This pinion sits on a servo motor and drives the roll axis of a robot wrist.

Take the motor's flange face as zero. The shaft is 19 mm, from a shoulder at 5 mm to its end at 40 mm, with a 6 × 6 mm key from 10 to 35 mm and an M6 thread in the end. The mating gear has 48 teeth of module 1.5, 66 mm away, and its teeth lie from 65 to 77 mm. The room round the shaft is 70 mm across and ends at 92 mm.

The motor gives 4 N m, and 12 N m in peaks that reverse, at up to 4,500 rpm. Its encoder must not be knocked during assembly. The room holds grease. Yearly need: 300.

Module 1.5 at 66 mm from a 48-tooth gear leaves 40 teeth. The gear lies well beyond the shaft's end, so the pinion becomes a 73 mm sleeve with its teeth at the far end.

The teeth are 14 mm wide and overlap the gear by 1 mm on each side. At 63 mm over the tips they clear the room by 3.5 mm. The sleeve is only 34 mm across, which leaves 4.8 mm of wall above the keyway.

Peak tooth force is 12 N m / 0.03 m = 400 N, reversing for years, so I choose 16MnCr5, hobbed, carburised and ground. The bore and keyway run right through for broaching.

The keyway is 0.1 mm wider than the nominal 6 mm, so the pinion slides on without a blow to the encoder. A long screw into the shaft's end clamps it against the shoulder, so that friction keeps it from working in that play.

The model, in build123d:

```python
"""Roll pinion. z = 0 is its end on the shaft's shoulder, 5 mm out from the motor's flange face, and z runs away from the motor."""

import math
from typing import NamedTuple
from build123d import *

ORIGIN = Location()
ON_END = (Align.CENTER, Align.CENTER, Align.MIN)
EDGE = 0.5  # chamfer on turned edges
KEY_SLIP = 0.1  # a pinion's keyway is so much wider: it goes on without a blow to the encoder, and the end screw clamps it


def facing(origin, z, x):
    return Location(Plane(origin, x_dir=x, z_dir=z))


def polar(radius, angle):
    return radius * math.cos(math.radians(angle)), radius * math.sin(math.radians(angle))


def corners(x, y, at=(0, 0)):
    return [(at[0] + a * x, at[1] + b * y) for a, b in ((1, 1), (-1, 1), (-1, -1), (1, -1))]


def steps(*lengths, start=0):
    """(diameter, z) points of a stepped profile from (diameter, z where it ends) pairs."""
    ends = [start, *(z for _, z in lengths)]
    return [(d, z) for (d, _), pair in zip(lengths, zip(ends, ends[1:])) for z in pair]


class Turned(NamedTuple):
    """A lathe piece: outside and inside as (diameter, z) points from z = 0 up."""

    outside: list
    inside: list = ()

    @property
    def length(self):
        return self.outside[-1][1]

    def section(self, edge=EDGE):
        """Its half section, with every square outer corner chamfered."""
        rim = [*self.outside, *(self.inside[::-1] or [(0, self.length), (0, 0)])]
        points = []
        for before, (d, z), after in zip(rim[-1:] + rim, rim, rim[1:] + rim[:1]):
            a, b = Vector((before[0] - d) / 2, before[1] - z), Vector((after[0] - d) / 2, after[1] - z)
            if d and abs(a.dot(b)) < 1e-6 and a.cross(b).Z < 0:
                size = min(edge, 0.4 * a.length, 0.4 * b.length)
                points += [(d + 2 * size * v.X, z + size * v.Y) for v in (a.normalized(), b.normalized())]
            else:
                points.append((d, z))
        return points


class Key(NamedTuple):
    """A parallel key after DIN 6885, and how deep it sits in the shaft."""

    width: float
    height: float
    length: float
    sunk: float

    def top(self, shaft):
        """From the axis to the floor of the hub's keyway."""
        return shaft / 2 + self.height - self.sunk + 0.2

    def place(self, shaft, z):
        return facing((shaft / 2 - self.sunk, 0, z), (1, 0, 0), (0, 0, 1))


class Spur(NamedTuple):
    """A spur gear: its teeth lie from z0 to z1 of the turned blank."""

    module: float
    teeth: int
    z0: float
    z1: float
    blank: Turned
    bore: float
    key: Key
    key_slip: float = 0


def outline(points):
    """A sketch through (x, y) or (x, y, corner radius) points."""
    with BuildSketch() as sketch:
        with BuildLine():
            Polyline(*[p[:2] for p in points], close=True)
        make_face()
        for x, y, radius in (p for p in points if len(p) > 2):
            fillet(sketch.vertices().sort_by_distance((x, y, 0))[0], radius)
    face = sketch.sketch.face()
    return Sketch([face if face.normal_at().Z > 0 else -face])


def turn(points, at=ORIGIN, mode=Mode.ADD):
    """Revolves (diameter, z) or (diameter, z, corner radius) points about the z of at."""
    half = at * Location(Plane.XZ) * outline([(p[0] / 2, *p[1:]) for p in points])
    return revolve(half, Axis(at.position, at.z_axis.direction), mode=mode)


def turn_ring(outer, inner, z0, z1, at=ORIGIN, mode=Mode.ADD):
    return turn([(inner, z0), (outer, z0), (outer, z1), (inner, z1)], at, mode)


def keyway(key, shaft, z0, z1, slip=0):
    with Locations((key.top(shaft) / 2, 0, z0)):
        Box(key.top(shaft), key.width + slip, z1 - z0, align=ON_END, mode=Mode.SUBTRACT)


PRESSURE_ANGLE, BACKLASH = 20, 0.06


def half_tooth(module, teeth, radius):
    """Half the angle that an involute tooth takes at that radius, in degrees."""
    pitch = module * teeth / 2
    involute = lambda r: (lambda a: math.tan(a) - a)(math.acos(min(1, pitch * math.cos(math.radians(PRESSURE_ANGLE)) / r)))
    return math.degrees((math.pi * module / 2 - BACKLASH) / 2 / pitch + involute(pitch) - involute(radius))


def tooth_gaps(module, teeth):
    """The gaps of a spur gear that has a tooth on +x."""
    pitch, half = module * teeth / 2, 180 / teeth
    root, foot, tip = pitch - 1.25 * module, pitch - 0.9 * module, pitch + 1.1 * module
    side = lambda r, way, less=0: polar(r, half + way * (half - half_tooth(module, teeth, r) - less))
    with BuildSketch() as gap:
        with BuildLine():
            for way in (1, -1):
                ThreePointArc(side(foot, way), side(pitch, way), side(tip, way))
            round_off = math.degrees(0.2 * module / root)
            Polyline(side(foot, 1), side(root, 1, round_off), side(root, -1, round_off), side(foot, -1))
            Polyline(side(tip, 1), polar(tip + module, half), side(tip, -1))
        make_face()
    return Sketch([Rot(0, 0, 2 * half * k) * gap.sketch.face() for k in range(teeth)])


class Motor(NamedTuple):
    """An AC servo motor. Its flange face is z = 0, the shaft points to +z and the sockets to +x."""

    name: str
    side: float
    length: float
    pilot: float
    pcd: float
    bolt: int
    shaft: float
    reach: float
    key: Key
    end_screw: int
    power_plug: int
    kg: float
    stator_share: float = 0.66  # of the room between the end shields

    @property
    def flange(self):
        return self.side / 10

    @property
    def across(self):
        """Across the flats of the eight-sided body, which clears the bolts' heads."""
        return self.pcd - 1.7 * self.bolt - 4

    @property
    def cap(self):
        return 0.17 * self.length

    def bolts(self, at=(0, 0)):
        return corners(self.pcd / 2**1.5, self.pcd / 2**1.5, at)

    def socket(self, which):
        """The foot of the power or the encoder socket."""
        x, z = (self.side / 2 + 6, -0.55 * self.length) if which == "power" else (0.3 * self.side + 6, self.cap / 2 - self.length)
        return facing((x, 0, z), (1, 0, 0), (0, 0, 1))


SMALL_PLUG = 16
PINION_KEY = Key(6, 6, 25, 3.5)
WRIST_MOTOR = Motor("AC servo motor 200 V 1 kW 4 Nm, 80 flange, with oil seal, 24 V brake and absolute encoder", 80, 225, 70, 90, 6, 19, 40, PINION_KEY, 6, SMALL_PLUG, 4.5, stator_share=0.7)
WRIST_MODULE, WRIST_TEETH = 1.5, (40, 48)


def spur(module, teeth, z0, z1, hubs, inside, bore_d, key, key_slip=0):
    """hubs: the blank's outside, with None for the diameter over the teeth."""
    return Spur(module, teeth, z0, z1, Turned(steps(*[(d or module * (teeth + 2), z) for d, z in hubs]), steps(*inside)), bore_d, key, key_slip)


ROLL_PINION, BEND_PINION, TWIST_PINION = (
    spur(WRIST_MODULE, WRIST_TEETH[0], z - 14, z, [(34, z - 14), (None, z), *([(34, long)] if long > z else [])], [(WRIST_MOTOR.shaft, long)], WRIST_MOTOR.shaft, PINION_KEY, KEY_SLIP)
    for z, long in ((73, 73), (50, 50), (25, 37))
)


def spur_gear(gear, *grooves):
    with BuildPart() as part:
        turn(gear.blank.section())
        for d, z0, z1 in grooves:
            turn_ring(d, 0, z0, z1, mode=Mode.SUBTRACT)
        extrude(Pos(0, 0, gear.z0 - 1) * tooth_gaps(gear.module, gear.teeth), gear.z1 - gear.z0 + 2, dir=(0, 0, 1), mode=Mode.SUBTRACT)
        keyway(gear.key, gear.bore, 0, gear.blank.length, gear.key_slip)
    return part.part


def at(frame, *point):
    return [round(v, 4) for v in (frame * Pos(*point)).position]


result = spur_gear(ROLL_PINION)
```
